- Holds four solder terminals where a stepper motor's windings meet its lead. Motor axis at the origin; z = 0 is the insulator that it lies on; y points to the lead.
- Insulator: octagonal ring, 14.3 to 18.5 mm from the axis to its flats, with 1.8 mm wide openings at 67.5° and 112.5°.
- Terminals: tubes 1.3 × 0.9, 2.4 mm long, in pairs 5.2 mm apart, centred at 16.1 mm radius on 45° and 135°. Winding wire comes up from below.
- An earthed metal wall surrounds it, about 18.5 mm from the axis at the terminals. Inside it stands an earthed round boss, 13.6 mm in radius at the plate and 13.8 at the terminals' tops.
- Screw tips, 2.5 mm, at x ±9.5, reach in to y 17 at z 1.5. The lead's bush needs the edge kept behind y 18 between them.
- Rectified mains; soldering heat.
- 5,000 a year.

Soldering heat and mains voltage point to PBT-GF30 V0, and the collars and lugs to moulding.

The plate is a 1.2 mm thick arc over three poles, since the terminals span two of them and the one between. Two lugs, 1.6 mm wide and 1.5 deep, drop into the insulator's openings and fix its place without screws.

Each terminal presses into a collar 2.9 mm across and as tall as the tube, which lengthens the path over the surface to the earthed wall. The tube stands on a step at z 0.8, over a 0.9 mm hole for the winding wire.

The outer edge follows the octagon 0.1 mm inside it. Round the screw tips it has notches of 2.2 mm radius, as the screws would otherwise meet the plate. Between them the edge stands back to 17.8 mm, and the gate goes there, so its stub doesn't touch the lead's bush.

The model, in CadQuery:

```python
"""Terminal plate. Lies on the rear insulator's flanges at z = 0, over three poles; two lugs locate it in the slots' mouths."""

from math import cos, radians, sin
import cadquery as cq

GLUE = 0.1
MOTOR = 42
POLES = 8
SHOE_BACK = 14.3
YOKE_FLAT = 18.5
LINER_MOUTH = 1.8
TERMINAL_PLATE, TERMINAL_LUG, TERMINAL_NOTCH, TERMINAL_COLLAR, TERMINAL_SEAT = 1.2, 1.5, 2.2, 2.9, 0.8
TERMINAL_EDGE = 17.8  # under the lead's bush the plate's edge stands back, for the stub of its gate
TERMINAL_R, TERMINAL_PITCH, TERMINAL_D, TERMINAL_BORE, TERMINAL_LENGTH = 16.1, 5.2, 1.3, 0.9, 2.4  # 1.8 from the earthed wall and boss through air, and over 2.5 along the plate
PIVOT_PRESS = 0.012
OUTLET_SCREW_X = 9.5


def polar(r, angle, about=(0, 0)):
    return about[0] + r * cos(radians(angle)), about[1] + r * sin(radians(angle))


OUTLET_SCREWS = (-OUTLET_SCREW_X, OUTLET_SCREW_X)
TERMINALS = [polar(side * TERMINAL_PITCH / 2, pole + 90, polar(TERMINAL_R, pole)) for pole in (45, 135) for side in (-1, 1)]

half = 1.5 * 360 / POLES
corner = (YOKE_FLAT - GLUE) / cos(radians(180 / POLES))
plate = (
    cq.Workplane("XY")
    .polyline([(0, 0)] + [polar(corner, 90 - half + i * 360 / POLES) for i in range(4)])
    .close()
    .extrude(TERMINAL_PLATE)
    .pushPoints([(0, 0)])
    .circle(SHOE_BACK)
    .cutBlind(TERMINAL_PLATE)
    .pushPoints([(0, TERMINAL_EDGE + MOTOR / 2)])
    .rect(2 * OUTLET_SCREW_X, MOTOR)
    .cutBlind(TERMINAL_PLATE)
    # room for the tips of the outlet's screws
    .pushPoints([(x, YOKE_FLAT) for x in OUTLET_SCREWS])
    .circle(TERMINAL_NOTCH)
    .cutBlind(TERMINAL_PLATE)
)

# a collar shrouds each terminal, which stands on a step over the hole for the coil's wire
collars = (
    cq.Workplane("XY", origin=(0, 0, TERMINAL_SEAT))
    .pushPoints(TERMINALS)
    .circle(TERMINAL_COLLAR / 2)
    .extrude(TERMINAL_LENGTH)
)
part = (
    plate.union(collars)
    .faces(">Z")
    .workplane(origin=(0, 0, 0))
    .pushPoints(TERMINALS)
    .cboreHole(TERMINAL_BORE, TERMINAL_D - PIVOT_PRESS, TERMINAL_LENGTH)
)

lugs = (
    cq.Workplane("XY")
    .polarArray(SHOE_BACK + TERMINAL_PLATE, 90 - 180 / POLES, 360 / POLES, 2)
    .rect(TERMINAL_PLATE, LINER_MOUTH - 2 * GLUE)
    .extrude(-TERMINAL_LUG)
)

result = part.union(lugs)
```
